This part carries a 2 kg guidance laser on top of an upright round stem of 49.5 mm in a wet tunnelling shaft, 12 a year. Measured back from the stem's axis, the laser's base begins at 55 mm and is 80 mm long and 148 mm wide, with two M8 threads in its underside at 95 mm, 62 mm to each side; a curved wall of 1,575 mm inside radius stands at 149 mm. When the thrust plate is right back, two upright slurry pipes of 114.3 mm stand 100 mm to each side, their axes 16 mm ahead of the stem's. The laser must shift at least 12 mm to either side for aiming and then stay put, under a rain hood of 3 mm sheet, 190 mm wide outside and 80 mm long, which stands on this part.

The wall leaves no room for a stem behind or much beyond the laser, so the shelf reaches back from the stem like a paddle. An 80 x 190 mm field carries laser and hood and ends 135 mm behind the stem's axis, 11 mm short of the wall at its corners. A tongue 59.5 mm wide runs forward and ends in a half circle round the stem, with 5 mm all round for the weld. It passes between the slurry pipes with 13 mm to each, and the field stays 14 mm behind them.

Two cross slots, 9 mm wide, let the M8 screws move 15 mm each way. At the end of travel the laser's edge is 89 mm from the middle, and the hood's inside is at 92 mm.

One flat piece of 10 mm S355 does all this, laser-cut with its slots. The laser's moment of 1.9 Nm stresses the tongue by about 2 MPa, so the thickness serves stiffness.

The part in CadQuery (millimetres):

```python
"""Laser shelf. The slots set the beam sideways. x runs back from the field's front edge, 55 mm behind the stem's axis; z runs up from the stem's top."""

import cadquery as cq

CLEAR = {3: 3.4, 4: 4.5, 5: 5.5, 6: 6.6, 8: 9, 10: 11, 12: 13.5, 16: 17.5, 20: 22, 24: 25}
LASER_X = 2775
LASER_L = 80
SHELF_T = 10
SHELF_W = 190
LASER_SCREW_Y = 62
LASER_SHIFT = 15
STAND_X = 2720
STEM_D = 49.5
SIDES = (1, -1)

stem_x = STAND_X - LASER_X
arm_r = (STEM_D + 10) / 2

shelf = (
    cq.Workplane("XY")
    .moveTo(LASER_L, -SHELF_W / 2)
    .lineTo(LASER_L, SHELF_W / 2)
    .lineTo(0, SHELF_W / 2)
    .lineTo(0, arm_r)
    .lineTo(stem_x, arm_r)
    .threePointArc((stem_x - arm_r, 0), (stem_x, -arm_r))
    .lineTo(0, -arm_r)
    .lineTo(0, -SHELF_W / 2)
    .close()
    .extrude(SHELF_T)
    .pushPoints([(LASER_L / 2, side * LASER_SCREW_Y) for side in SIDES])
    .slot2D(2 * LASER_SHIFT + CLEAR[8], CLEAR[8], 90)
    .cutThruAll()
)

result = shelf
```
